Six of these, or 720 a year, carry the two control surfaces of a drone on a 2 mm steel wire. From the wire's axis, the wing's 2 mm plywood spar has its rear face 5.4 to 9.1 mm ahead, depending on the hinge, and beyond it lies an anchor block for the bracket, with its front 19.5 mm or more ahead. The bracket goes in from behind through the spar. It is glued with epoxy in a slot 4.2 mm high and 1.8 mm wide, which runs right through spar and anchor, with 1.5 mm free beyond the anchor's front. The control surface has a slot for it that ends 3.2 mm behind the wire, in a round nose no more than 3.9 mm in radius at the thinnest place. Each hinge sees up to 20 N up or down while the surface swings 25° each way, in rain and dust. The servo's rod acts 16 mm below the wire, close to the innermost hinge, which is the one farthest from the spar. At the servo's peak of 0.95 N m and full swing it loads that hinge fore and aft with up to 950 / (16 × cos 25°) = 66 N.

One flat shape for all six places keeps it to a laser-cut blank with a reamed hole. I use 1.5 mm 7075-T6, tumbled to take off the edges.

The eye is 4.8 mm high and reaches 2.4 mm behind the wire, so it stays inside the nose and 0.8 mm short of the slot's end. Its hole is 2.1 mm for the 2 mm wire. The rod's 66 N and the 20 N at right angles to it make 69 N, so the bearing pressure is at most 69 / (2 × 1.5) = 23 N/mm², which is little for 7075-T6.

Ahead of the eye the tang narrows to 4 mm, so that it can pass the spar. The step ends 3.4 mm from the wire, clear of the spar even at the closest hinge. At the farthest, the anchor begins 11.2 mm from the wire, and 20 N bends the tang's 4 mm³ to 56 N/mm². The rod's pull adds 66 / (4 × 1.5) = 11 N/mm², and the sum of 67 N/mm² is far below yield. The tang ends 20 mm ahead of the wire, which leaves about 9 mm in the anchor there. The rod's 66 N puts 0.7 N/mm² on the glue round those 9 mm, which epoxy holds easily. At the closest hinge the tang stands 0.5 mm out of the anchor's front, within the 1.5 mm that is free there.

The model, in OpenSCAD:

```openscad
// Hinge bracket.

$fn = 96;

SEAM = 0.1;
BRACKET_T = 1.5;
HINGE_WIRE = [2, 726];
BRACKET_W = 4;
BRACKET_L = 20;

HEAD = 2.4;      // from the hinge's axis to the head's sides and front
HEAD_R = 2.3;
END_R = 0.8;

module head() {
    hull() {
        for (y = [-1, 1])
            translate([HEAD - HEAD_R, y * (HEAD - HEAD_R)])
                circle(HEAD_R);
        polygon([
            [-2.6, HEAD], [-3.4, BRACKET_W / 2],
            [-3.4, -BRACKET_W / 2], [-2.6, -HEAD]
        ]);
    }
}

module arm() {
    hull() {
        for (y = [-1, 1])
            translate([-BRACKET_L + END_R, y * (BRACKET_W / 2 - END_R)])
                circle(END_R);
        // runs on into the head
        translate([-3.6, -BRACKET_W / 2])
            square([1, BRACKET_W]);
    }
}

linear_extrude(BRACKET_T)
    difference() {
        union() {
            head();
            arm();
        }
        circle(d = HINGE_WIRE[0] + SEAM);
    }
```
